At the rear edge of a 2.4 mm thick plug-in board, two of these side by side, 30.5 mm between centres, join the card's signals to a backplane; 6,000 are needed a year. The backplane's pins stand in 16 columns at 1.9 mm and 15 rows at 1.35 mm, centred 7.7 mm above the board's top, and its shroud has a keyway 2.2 mm wide at the middle, above and below. Pushing the card home loads each connector with up to 200 N toward the front, and it has to pass this into the board.

Sixteen columns at 1.9 mm make a body 30.4 mm wide, which just fits the 30.5 mm spacing. It is a bought right-angle type in glass-filled PBT.

The 15 rows span 18.9 mm about a centre only 7.7 mm up, so the lowest lie beneath the board's top. The nose therefore starts 0.1 mm behind the board's edge and hangs 2.6 mm below its top. It reaches 10.5 mm to the rear.

On the board the body is 22 mm long and 18.8 mm high, a long footing that, once soldered down, keeps the 200 N push from tipping it. A collar ties body and nose together.

The footing alone doesn't stop the connector from sliding, though. On a flat underside the push would slide it 0.1 mm, until the nose met the board's edge, and, centred 7.7 mm above the board, would lift its rear. So each of the 240 contacts has a tail under the body, 0.4 mm square and 3 mm long, soldered into a plated hole through the 2.4 mm board and standing 0.6 mm out below. Each tail takes about 200 / 240 = 0.8 N along the board. Against lifting, even the rear row of 16 alone, 20.45 mm behind the body's front edge, would need only 200 x 7.7 / 20.45 = 75 N, or 4.7 N a tail. That is 29 N/mm² in the tail, which a copper alloy stands easily.

The type ordered must have these tails. The board's designer is asked for 240 plated holes of 0.7 mm under each connector, in 16 columns at 1.9 mm and 15 rows at 1.35 mm, with the rear row 1.55 mm from the board's rear edge.

Each of the 240 openings is 0.8 mm square, leaving 0.55 mm between rows. Keys 2 mm wide stand 0.8 mm above and below the nose, so the card can't enter a shroud out of line by a column.

The part in CadQuery (millimetres):

```python
"""Signal connector. Right-angle wafer connector; y = 0 is the board's rear edge."""

import cadquery as cq

COLUMNS = 16
ROWS = 15
COLUMN_PITCH = 1.9
ROW_PITCH = 1.35


def block(width, ys, zs):
    """A box centred on x = 0, between two values on y and z."""
    return cq.Workplane("XY", origin=(0, ys[0], zs[0])).box(
        width, ys[1] - ys[0], zs[1] - zs[0], centered=(True, False, False)
    )


width = COLUMNS * COLUMN_PITCH

top_grooves = (
    cq.Workplane("XY", origin=(0, -13, 18.4))
    .rarray(COLUMN_PITCH, 1, COLUMNS - 1, 1)
    .rect(0.4, 18)
    .extrude(0.4)
)
front_grooves = (
    cq.Workplane("XY", origin=(0, -21.8, 0))
    .rarray(COLUMN_PITCH, 1, COLUMNS - 1, 1)
    .rect(0.4, 0.4)
    .extrude(18.8)
)
contacts = (
    cq.Workplane("XZ", origin=(0, 10.5, 7.7))
    .rarray(COLUMN_PITCH, ROW_PITCH, COLUMNS, ROWS)
    .rect(0.8, 0.8)
    .extrude(1)
)

# Solder tails, 3 long under the body; they start 1 inside it
tails = (
    cq.Workplane("XY", origin=(0, -11, -3))
    .rarray(COLUMN_PITCH, ROW_PITCH, COLUMNS, ROWS)
    .rect(0.4, 0.4)
    .extrude(4)
)

connector = (
    block(width, (-22, 0), (0, 18.8))
    .cut(top_grooves)
    .cut(front_grooves)
    .union(block(width, (0.1, 10.5), (-2.6, 18)))
    .union(block(width, (-1, 4), (0, 18.8)))
    .union(block(2, (1, 10.5), (-3.4, 18.8)))  # keys
    .union(tails)
    .cut(contacts)
)

result = connector
```
